A syringe pump's drive block and syringe holder need a common base that keeps the thrust out of the plastic housing. Datum is the centre of the base's top face.

The drive block stands left of x −96.5, on M4 screws from below at (−102.5, ±14) and (−131.5, ±38). The holder stands right of x 98.5, on M4 at x 112.5 and 139.5, y ±17. Two guide rods join the blocks and must set their alignment. The syringes push the blocks apart with 334 N, up to 47.5 mm above the datum.

Pulley, belt and motor bracket pass through at x −137 to −117, 46.4 mm wide; a 6 mm clamp screw passes at x 125.5. The base lies flush in a housing recess of 292.6 × 90.6 mm, on bosses 6 mm down, with M3 screws from above at (−65, ±35) and (82, ±25). A foam ring 5.4 mm wide seals against its underside, round x −138 to −42, y ±25.5. Leaks and ethanol reach it. 1,500 a year.

The base closes the thrust loop between two blocks, so it must be stiff. I cut it from 6 mm 6061-T6, which fills the depth down to the bosses, and anodise it against leaks and ethanol. It is flat, so a laser cuts the outline and openings; the screw holes are drilled.

Even if the rods took no bending, 334 N × 50.5 mm to mid-thickness gives 16.9 N m. At the weakest sections between the blocks, through either pair of countersinks, that is about 36 MPa, far below the alloy's yield of about 270 MPa.

The block screws have plain 4.5 mm holes. Their 0.5 mm of play lets the blocks settle on the rods before tightening; close holes would force the rods out of line and the drive would bind.

The belt window is 25 × 48 mm. It stays inside the foam ring, which therefore meets an unbroken face. The clamp screw has a 7 mm hole. The M3 heads are countersunk, leaving the top flat for wiping.

The part in OpenSCAD (millimetres):

```openscad
// Mechanism plate.

$fn = 96;

PLATE_L = 292;
PLATE_W = 90;
PLATE_T = 6;
PLATE_SCREWS = [for (p = [[-65, 35], [82, 25]], s = [-1, 1]) [p.x, s * p.y]];
BELT_WAY = [-138, -113];  // window in the plate
DRIVE_X = -96.5;
HOLDER_X = 98.5;
DRIVE_SCREWS = [for (p = [[-6, 14], [-35, 38]], s = [-1, 1]) [p.x, s * p.y]];
HOLDER_SCREWS = [for (x = [14, 41], y = [-17, 17]) [x, y]];
CHAMBER_W = 47;
CLAMP_X = 27;
CLAMP_WAY = 7;
eps = 0.01;

PLATE_HOLES = concat(
    [for (p = DRIVE_SCREWS) [DRIVE_X + p.x, p.y]],
    [for (p = HOLDER_SCREWS) [HOLDER_X + p.x, p.y]]
);

module drilled(d, depth, places) {
    for (p = places)
        translate([p.x, p.y, -depth - eps])
            cylinder(d = d, h = depth + 2 * eps);
}

module countersunk(r, sink_r, depth, places) {
    drilled(2 * r, depth, places);
    // 90 degree countersink
    for (p = places)
        translate([p.x, p.y, -sink_r])
            cylinder(r1 = 0, r2 = sink_r + eps, h = sink_r + eps);
}

module rounded_rectangle(l, w, r) {
    offset(r = r)
        square([l - 2 * r, w - 2 * r], center = true);
}

module plate_outline() {
    difference() {
        rounded_rectangle(PLATE_L, PLATE_W, 3);
        translate([(BELT_WAY[0] + BELT_WAY[1]) / 2, 0])
            rounded_rectangle(BELT_WAY[1] - BELT_WAY[0], CHAMBER_W + 1, 3);
        translate([HOLDER_X + CLAMP_X, 0])
            circle(d = CLAMP_WAY);
    }
}

module plate() {
    difference() {
        translate([0, 0, -PLATE_T])
            linear_extrude(height = PLATE_T)
                plate_outline();
        drilled(4.5, PLATE_T, PLATE_HOLES);  // plain holes let the blocks settle on the rods
        countersunk(1.7, 3.4, PLATE_T, PLATE_SCREWS);
    }
}

plate();
```
